Motor leads on a robot's turning head need something to be tied to beside an upright motor. You have a machined pad, 22 mm wide and 54 high, on a vertical face. Measured up from the pad's lower edge, on its centre line, it has M5 threads at 12 and 42 mm, 12 deep. The casting ends 71 mm up. Above that stands the motor, its side 9 mm behind the plane of the pad. The leads, up to 18 mm thick, are to be held by cable ties at 120 and 136 mm. Allow for someone pulling a lead with 100 N, square to the pad, at the upper tie. There is coolant mist about. Two per arm, 3,000 a year.

This is a cantilever from the upper screw, so a flat strip is enough and needs no bend: laser-cut S355, 20 mm wide and 150 long, zinc plated against the mist. It passes in front of the motor with the pad's 9 mm behind it, room to thread a tie round the whole strip.

The pull acts 136 − 42 = 94 mm above the upper screw, so 9.4 N m. The weakest section is across that 5.5 mm hole, where 14.5 mm of width is left. At 6 mm thick it sees 108 MPa. At 3 mm it would see 432 MPa and begin to yield. The strip ends 14 mm above the upper tie, and its corners are rounded to 4 mm so that they don't cut the leads.

CAD program (CadQuery, mm):

```python
"""Lead strap."""

import cadquery as cq

CLEAR = {3: 3.4, 4: 4.5, 5: 5.5, 6: 6.6, 8: 9, 10: 11, 12: 13.5, 16: 17.5, 20: 22}


class STRAP:  # two stand up beside motor 1; its leads and those of motor 2 are tied to them
    w, length, t, spots = 20, 150, 6, [(0, 12), (0, 42)]


result = (
    cq.Workplane("XY")
    .center(0, STRAP.length / 2)
    .rect(STRAP.w, STRAP.length)
    .extrude(STRAP.t)
    .edges("|Z")
    .fillet(4)
    .cut(cq.Workplane("XY").pushPoints(STRAP.spots).circle(CLEAR[5] / 2).extrude(STRAP.t))
)
```
